- The seat on which a charged battery cell lies while a roller presses film on it. The cell, at up to 4.2 V, must stay insulated from the metal base, and nothing with copper or zinc may touch it.
- Zero is the middle of the base's four M5 threads, which lie at x ±60, y ±108 mm.
- Seat face: 38 mm above the base.
- Cell: 55 to 65 mm along x, 80 to 90 mm along y, up to 2 kg. One corner is always at x 75.5, y 49; the cell extends from there toward -x and -y.
- Locator: a block 36 x 14 mm, centred at x 54, y 56, that stops the cell's end. Its underside lies 3 mm below the seat face and has M4 threads at x 44 and 64. It must not shift when pushed.
- Neighbour: a riser's face at x 78.
- Load: 250 N from a jammed roller plus the cell, 270 N in all.
- Yearly number: 60.

Insulation decides the material. Phenolic laminate puts 38 mm of solid insulator between cell and base, and it can be milled. The load is slight: 270 / (55 × 80) = 0.06 MPa under the smallest cell. So the seat's height sets the thickness, not strength. The block is 150 x 250 mm and ends 3 mm short of the riser.

Four M5 screws hold it, in wells 11 mm across and 18 mm deep. Washer and head take 6 mm, so the metal lies 12 mm below the face even if a cell is put down over a well.

A pocket of 36.1 x 14.1 mm, 3 mm deep, takes the push on the locator, so its screws need not. Those screws come from below, which keeps their heads away from the cell. Their wells are 22.5 mm deep, so the 4 mm heads end 18.5 mm above the base and stay insulated from it.

The part in build123d (millimetres):

```python
"""Platen."""

from build123d import *

CLEAR = {2: 2.4, 3: 3.4, 4: 4.5, 5: 5.5, 6: 6.6}
SINK = {3: 6, 4: 7.5, 5: 9.5}
POCKET_R = 2  # corners of pockets
SLIDE_PLAY = 0.1
PLATEN_L = 150
PLATEN_W = 250
PLATEN_T = 38
PLATEN_WELL = 11
PLATEN_SINK = 18
LAMINATE_R = 1.5
PLATEN_HOLES = [(x, y) for x in (-60, 60) for y in (-108, 108)]
LOCATOR_X = 54
LOCATOR_Y = 56
LOCATOR_L = 36
LOCATOR_W = 14
LOCATOR_LET_IN = 3
LOCATOR_TAPS = [(-10, 0), (10, 0)]
LOCATOR_SINK = 22.5
LOCATOR_HOLES = [(LOCATOR_X + x, LOCATOR_Y) for x, _ in LOCATOR_TAPS]


def facing(normal, points):
    """Places on a face that looks along the normal."""
    return Locations(*[Plane(origin=Vector(p), z_dir=normal).location for p in points])


def on_top(z, points):
    return Locations(*[(x, y, z) for x, y in points])


def sunk(m, depth):
    CounterBoreHole(CLEAR[m] / 2, SINK[m] / 2, depth)


def slab(length, width, thickness, corner):
    with BuildPart() as plate:
        with BuildSketch():
            RectangleRounded(length, width, corner)
        extrude(amount=thickness)
    return plate.part


with BuildPart() as platen:
    add(slab(PLATEN_L, PLATEN_W, PLATEN_T, LAMINATE_R))
    with on_top(PLATEN_T, PLATEN_HOLES):
        CounterBoreHole(CLEAR[5] / 2, PLATEN_WELL / 2, PLATEN_SINK)
    with Locations((LOCATOR_X, LOCATOR_Y, PLATEN_T - LOCATOR_LET_IN)):
        add(slab(LOCATOR_L + SLIDE_PLAY, LOCATOR_W + SLIDE_PLAY, LOCATOR_LET_IN, POCKET_R), mode=Mode.SUBTRACT)
    with facing((0, 0, -1), LOCATOR_HOLES):
        sunk(4, LOCATOR_SINK)

result = platen.part
```
